Between the steel tang of a shear blade and the soft grip in the user's palm there must be a stiff body, whose front end stays visible as a collar. Measured along the handle's axis from its front plane, the tang is 3.2 mm thick and 12.6 mm wide up to 31 mm, tapers to 5.5 mm at its end at 95 mm, and has 4.2 mm holes at 10.7 and 26.7 mm; the grip covers everything from 21.3 to 116 mm with an oval outside, 25 mm wide at the front, 30 mm at the middle and 0.62 times as thick. The palm presses with up to 300 N at about 68 mm, the handle is washed at 70 °C, and 200,000 a year are needed.

PP moulded straight round the tang suits this: it stands hot water, and a PP-grade soft compound bonds to it. The melt fills the two holes in the tang, so the core cannot pull off.

The collar swells from about 20 to 24 mm wide and ends in a step at 21.3 mm, where the grip butts against it. Behind that the stem is an oval of 18 × 11.2 mm, narrowing towards its end at 112 mm. It leaves 2.7 mm of PP beside the widest part of the tang, 4 mm over the middle of its flat faces and 1.9 mm at its corners, still enough to fill, and leaves room for the grip.

Beyond the end of the steel, at 103 mm, a 10 × 5 mm window goes right through the stem. The grip flows through it and is locked even if the bond fails. The end faces are slightly coned for draft.

The model, in CadQuery:

```python
"""Handle core."""

import cadquery as cq

BLADE_T = 3.2
CORNER_R, STEP_R, EDGE_R = 1.7, 1, 0.5
TANG_W, TANG_TAPER_X, TANG_END_X, TANG_END_W, KEY_D = 12.6, 58, 122, 5.5, 4.2
FRONT_KEYS_X = (38, 54)
HANDLE_AT = cq.Vector(27.3, 7.4, BLADE_T / 2)
OVAL = 0.62  # thickness over width
COLLAR = [(0.3, 9.9), (11, 11.2), (21.3, 12.1)]
FACE_CONE = 0.4  # draft of the end faces
STEM = [(20, 9), (62, 9), (110, 6.3), (112, 3)]  # the core inside the grip
WINDOW_X, WINDOW_L, WINDOW_W = 103, 10, 5  # the grip keys through it
TANG_LEAD = 1  # the tang's slot runs out through the collar's face


def front_keys():
    return [(x, HANDLE_AT.y) for x in FRONT_KEYS_X]


def make_tang():
    """The blade's tang, with the holes that the core's keys fill; drawn from the shears' pivot, which HANDLE_AT sets off from the handle's front plane."""
    upper, lower = (
        [
            (x, HANDLE_AT.y + side * w / 2)
            for x, w in ((HANDLE_AT.x - TANG_LEAD, TANG_W), (TANG_TAPER_X, TANG_W), (TANG_END_X, TANG_END_W))
        ]
        for side in (1, -1)
    )
    keys = cq.Workplane("XY").pushPoints(front_keys()).circle(KEY_D / 2).extrude(BLADE_T)
    return (
        cq.Workplane("XY")
        .polyline(upper + lower[::-1])
        .close()
        .extrude(BLADE_T)
        .edges("|Z")
        .edges(">X")
        .fillet(CORNER_R)
        .cut(keys)
    )


def turned(profile):
    """The profile turned about x."""
    return cq.Workplane("XZ").placeSketch(profile).revolve(360, (0, 0, 0), (1, 0, 0))


def oval(body):
    """The turned body flattened to the handle's oval."""
    flatten = cq.Matrix([[1, 0, 0, 0], [0, 1, 0, 0], [0, 0, OVAL, 0]])
    return cq.Workplane(obj=body.val().transformGeometry(flatten))


def handle_profiles():
    """Half profiles of the collar and the core's stem; their end faces are coned for draft."""
    seam = (COLLAR[-1][0] + FACE_CONE, 0)
    collar = (
        cq.Sketch()
        .arc(*COLLAR)
        .segment(COLLAR[-1], seam)
        .segment(seam, (0, 0))
        .segment((0, 0), COLLAR[0])
        .assemble()
        .vertices(">>Y or >>Y[-2]")
        .fillet(EDGE_R)
    )
    start = (STEM[0][0], 0)
    stem = (
        cq.Sketch()
        .polygon([start, (STEM[-1][0] + FACE_CONE / 4, 0), *STEM[::-1], start])
        .vertices(">>Y[-2]")
        .fillet(CORNER_R)
    )
    return collar, stem


def window():
    opening = cq.Sketch().rect(WINDOW_L, WINDOW_W).vertices().fillet(STEP_R)
    return (
        cq.Workplane("XY", origin=(WINDOW_X, 0, 0))
        .placeSketch(opening)
        .extrude(STEM[0][1] * OVAL, both=True, taper=-1)
    )


def core_body():
    collar, stem = handle_profiles()
    return oval(turned(collar).union(turned(stem))).cut(window())


result = core_body().cut(make_tang().translate(HANDLE_AT * -1))
```
